One bracket on each side of a tracked robot holds the last suspension arm's pivot, the top of its strut and a return roller's post. Make one piece that fits both sides, 120 a year.

Datum: the pivot, x rearward, y up. The back lies on a beam's flat face, y −14.4 to 36.4, with M8 threads at x 51 and 76, y −6 and 28. An M16 pivot pin passes through into the beam. The strut's post screws in with M16 × 1.5 at (118.5, 75.9); the strut's middle runs 22 mm outside your outer face. When it bottoms it pushes up with 3 kN. The roller post needs M8 threads at (−25, 63) and (33, 63), and loads them with 200 N.

Wheels cross the plate's plane. Keep clear of a 74 mm roller at (4, 137) and two 108 mm wheels: the last arm's, whose centre swings from (120, −120) to (142, −94), and that of the arm ahead, from (−86, −120) to (−58, −84). Mud, water and grit are constant.

Everything bolts to one plane, so a flat plate does it: S355, 12.7 mm thick, laser-cut, drilled, tapped and painted. Without bends or countersinks it can be turned over for the other side.

The strut decides the shape. Its post stands at the end of an arm that leaves a tower above the four M8 screws. Where the arm leaves the tower at x 90 it is about 36 mm deep. The 3 kN act 28.5 mm further out, which bends it with 31 MPa, and 28 mm from the plate's middle, which twists it with about 56. Together that is some 100 MPa, well under the yield of 355.

The thickness also leaves 12.7 mm for the tapped holes of the strut's post and the roller's screws.

The roller's pad ends at y 78, 22 mm below the roller. The tower rises to 105 behind it, with rounded top corners. Inside corners have 6 mm radii to spread the stress.

The model, in OpenSCAD:

```openscad
// Rear bracket.

$fn = 96;

function polar(length, angle, start = [0, 0]) = start + length * [cos(angle), sin(angle)];
function grid(xs, ys) = [for (x = xs, y = ys) [x, y]];

CLEAR_M8 = 9;
BEAM_Z = 203;
CARCASS = 14;
CLEAT = 10;
WHEEL_D = 108;
WHEEL_Z = CLEAT + CARCASS + WHEEL_D / 2;
ROLLERS = [[-56, 329], [184, 329]];
ARM_PITCH = 206;
ARM_DROP = 114;
PIVOTS = [for (k = [0:2]) [-232 + ARM_PITCH * k, WHEEL_Z + ARM_DROP]];
PIN_HOLE = 16.5;
EYE_HOLE = 16;
POST_HOLE = 8;
BRACKET_T = 12.7;
BOLT_ROWS = [BEAM_Z - 17, BEAM_Z + 17];
BRACKET_BOLTS = grid([51, 76], [for (z = BOLT_ROWS) z - PIVOTS[0][1]]);
STRUT_L = 130;
ARM_EYE = [114, -54];
ARM_TOP_EYE = polar(STRUT_L, 88, ARM_EYE);
POST_BOLTS = grid([-29, 29], [-74]);

roller = ROLLERS[1] - PIVOTS[2];

// Points of one convex corner, [x, y, radius], between its neighbours.
function corner(before, at, after, steps = 24) =
    let (
        p = [at[0], at[1]],
        r = at[2],
        heading = atan2(at[1] - before[1], at[0] - before[0]),
        leaving = atan2(after[1] - at[1], after[0] - at[0]),
        turn = (leaving - heading + 360) % 360,
        centre = polar(r, heading + 90, polar(-r * tan(turn / 2), heading, p))
    )
    r == 0 ? [p] : [for (k = [0:steps]) polar(r, heading - 90 + turn * k / steps, centre)];

// A convex polygon, counterclockwise; the third number rounds its corner.
module outline(corners) {
    n = len(corners);
    polygon([
        for (i = [0:n - 1])
            each corner(corners[(i + n - 1) % n], corners[i], corners[(i + 1) % n])
    ]);
}

// Two circles and their tangents.
module link(a, a_radius, b, b_radius) {
    hull() {
        translate(a) circle(a_radius);
        translate(b) circle(b_radius);
    }
}

// Rounds every inside corner.
module blend(radius) {
    offset(r = -radius) offset(delta = radius) children();
}

module holes(points, diameter) {
    for (p = points) translate(p) circle(d = diameter);
}

module plan() {
    blend(6) {
        link([0, 0], 36, [62, 11], 28);
        outline([[38, -18, 0], [90, -18, 8], [90, 92, 0], [76, 105, 10], [38, 105, 10]]);
        link([66, 80], 21, ARM_TOP_EYE, 14);
        outline([
            [roller[0] - 38, 0, 6],
            [roller[0] + 40, 0, 0],
            [roller[0] + 40, 78, 6],
            [roller[0] - 38, 78, 6]
        ]);
    }
}

linear_extrude(height = BRACKET_T, center = true)
    difference() {
        plan();
        holes(BRACKET_BOLTS, CLEAR_M8);
        holes([[0, 0]], PIN_HOLE);
        holes([ARM_TOP_EYE], EYE_HOLE);
        holes([for (bolt = POST_BOLTS) roller + bolt], POST_HOLE);
    }
```
